- Closes the charging port of a cat toy during play, flush with the ball. A cat must not be able to pull it away.
- Datum: ball's centre, y outward along the socket's axis, z up, mm.
- USB-C socket: axis z 10.5, mouth at y 29.6, opening 8.34 x 2.56. Its tongue, 6.69 x 0.7, begins 1.7 inside. Shell 8.94 wide.
- Notch in the skin: 15.8 wide at z 2, sides leaning in 2°, top at z 14.1 with 2 mm corners. Skin radius 34.6, 1.3 thick.
- Over the notch the skin has a hollow, 9 wide, with its back wall at y 29.2. There a fingernail gets behind the flap's top edge.
- Below the notch a lip ends at z 5.9. The circuit board's underside is at z 7.9.
- An upright post, 4.2 across, stands under the board at y 17.
- Opened by fingernail for each charge; it has to swing clear of the cable.
- 100,000 a year.

Silicone bends at every charge without a hinge and seals by its own squeeze, so flap, stub and tether can be one compression-moulded piece.

The flap fills the notch with 0.05 mm to spare at the sides and top, and follows the ball, 1.3 mm thick. Behind it a stub enters the socket by 3.2 mm. It is 0.4 mm larger than the mouth each way, which holds it by friction. The tongue begins only 1.7 mm in, so the stub's end is hollowed to pass over it.

The tether is a flat loop, 1.1 mm thick, that lies between lip and board and runs round the post. The board above shuts it in. It has 10 mm of slack: enough to pull the stub out and fold the flap down, while the loop's end still catches on the post. Its legs are 9.5 mm apart, well clear of the post on either side.

CAD program (FreeCAD, mm):

```python
"""Port plug."""

import math
import FreeCAD as App
import Part
from FreeCAD import Vector

BALL_R = 34.6
SKIN, DOME_SKIN = 1.5, 1.3
INNER_R = BALL_R - SKIN
WALL = 1.2
LEAD_IN = 0.3
LIP_LEVEL = 9.8
BOSS_D = 4.2
CELL_SIZE = (32, 6.2, 20.5)
CELL_Z = -16.1
PAD_GAP = 3.5
TETHER_POST_Y, TETHER_T, TETHER_SLACK = 17, 1.1, 10
STUB_DEEP, PLUG_SQUEEZE = 3.2, 0.4
BOARD_Z, BOARD_T = CELL_Z + CELL_SIZE[2] + PAD_GAP, 1
BOARD_TOP = BOARD_Z + BOARD_T
USB_SIZE, USB_MOUTH, USB_TONGUE, USB_Y = (8.94, 6.8, 3.16), (8.34, 2.56), (6.69, 0.7), 26.2  # USB Type-C receptacle
USB_Z = BOARD_TOP + USB_SIZE[2] / 2
NOTCH_W, NOTCH_TOP = 15, USB_Z + 3.6
FAR = 90


def polar(radius, angle):
    return radius * math.cos(math.radians(angle)), radius * math.sin(math.radians(angle))


SHELL_EDGE = Vector(*polar(BALL_R, LIP_LEVEL))


def slot(length, width, height):
    """A slot along x, centred on the origin and standing on the XY plane"""
    r = width / 2
    a = length / 2 - r
    wire = Part.Wire([
        Part.LineSegment(Vector(-a, -r, 0), Vector(a, -r, 0)).toShape(),
        Part.Arc(Vector(a, -r, 0), Vector(a + r, 0, 0), Vector(a, r, 0)).toShape(),
        Part.LineSegment(Vector(a, r, 0), Vector(-a, r, 0)).toShape(),
        Part.Arc(Vector(-a, r, 0), Vector(-a - r, 0, 0), Vector(-a, -r, 0)).toShape(),
    ])
    return Part.Face(wire).extrude(Vector(0, 0, height))


def rounded_rectangle(length, width, r, z):
    x, y = length / 2 - r, width / 2 - r
    corners = [(x, y, 0), (-x, y, 90), (-x, -y, 180), (x, -y, 270)]
    arcs = [Part.makeCircle(r, Vector(cx, cy, z), Vector(0, 0, 1), a, a + 90) for cx, cy, a in corners]
    edges = []
    for arc, following in zip(arcs, arcs[1:] + arcs[:1]):
        start = arc.valueAt(arc.LastParameter)
        end = following.valueAt(following.FirstParameter)
        edges += [arc, Part.makeLine(start, end)]
    return Part.Wire(edges)


def usb_notch(inset=0.0, start=USB_Y):
    """The relief for a USB Type-C plug, 12.5 x 7, with room round it"""
    top = NOTCH_TOP - inset
    low_x = (NOTCH_W + 0.8 - 2 * inset) / 2
    top_x = low_x - (top - 2) / math.tan(math.radians(88))
    outline = Part.makePolygon([
        Vector(-low_x, start, 2),
        Vector(low_x, start, 2),
        Vector(top_x, start, top),
        Vector(-top_x, start, top),
        Vector(-low_x, start, 2),
    ])
    notch = Part.Face(outline).extrude(Vector(0, 12, 0))
    corners = [e for e in notch.Edges if e.BoundBox.YLength > 11 and abs(e.CenterOfMass.z - top) < 0.01]
    return notch.makeFillet(2 - inset, corners)


STUB_END = App.Placement(
    Vector(0, USB_Y + USB_SIZE[1] / 2 - STUB_DEEP, USB_Z),
    App.Rotation(Vector(1, 0, 0), -90),
)


def stub_hollow():
    length, width, r = USB_TONGUE[0] + 0.3, USB_TONGUE[1] + 0.4, 0.3
    depth = STUB_DEEP - 1
    taper = depth * math.tan(math.radians(1))
    return Part.makeLoft([
        rounded_rectangle(length, width, r, 0),
        rounded_rectangle(length - 2 * taper, width - 2 * taper, r - taper, depth),
    ], True, True)


def make_port_plug():
    sill = SHELL_EDGE.y + 0.1
    plug = usb_notch(0.05).common(Part.makeSphere(BALL_R))
    plug = plug.cut(Part.makeSphere(BALL_R - DOME_SKIN))
    plug = plug.cut(Part.makeBox(FAR, FAR, sill, Vector(-FAR / 2, 0, 0)))

    # The stub grips the socket's shell, and is hollow round its tongue.
    stub = slot(USB_MOUTH[0] + PLUG_SQUEEZE, USB_MOUTH[1] + PLUG_SQUEEZE, STUB_DEEP + 2.4)
    stub = stub.makeChamfer(LEAD_IN, [e for e in stub.Edges if abs(e.CenterOfMass.z) < 0.01])
    stub = stub.cut(stub_hollow())
    plug = plug.fuse(stub.transformed(STUB_END.toMatrix()))

    # The tether is a loop round a post under the board: the plug pulls out and folds down, but can't come away.
    inside = USB_SIZE[0] + 0.6
    tether = slot(FAR + 2 * WALL, inside + 2 * WALL, TETHER_T).cut(slot(FAR, inside, TETHER_T))
    place = App.Placement(
        Vector(0, TETHER_POST_Y - BOSS_D / 2 - TETHER_SLACK + FAR / 2, sill),
        App.Rotation(Vector(0, 0, 1), 90),
    )
    tether = tether.transformed(place.toMatrix())
    tether = tether.common(Part.makeCylinder(INNER_R, TETHER_T, Vector(0, 0, sill)))
    return plug.fuse(tether).removeSplitter()


result = make_port_plug()
Part.show(result)
```
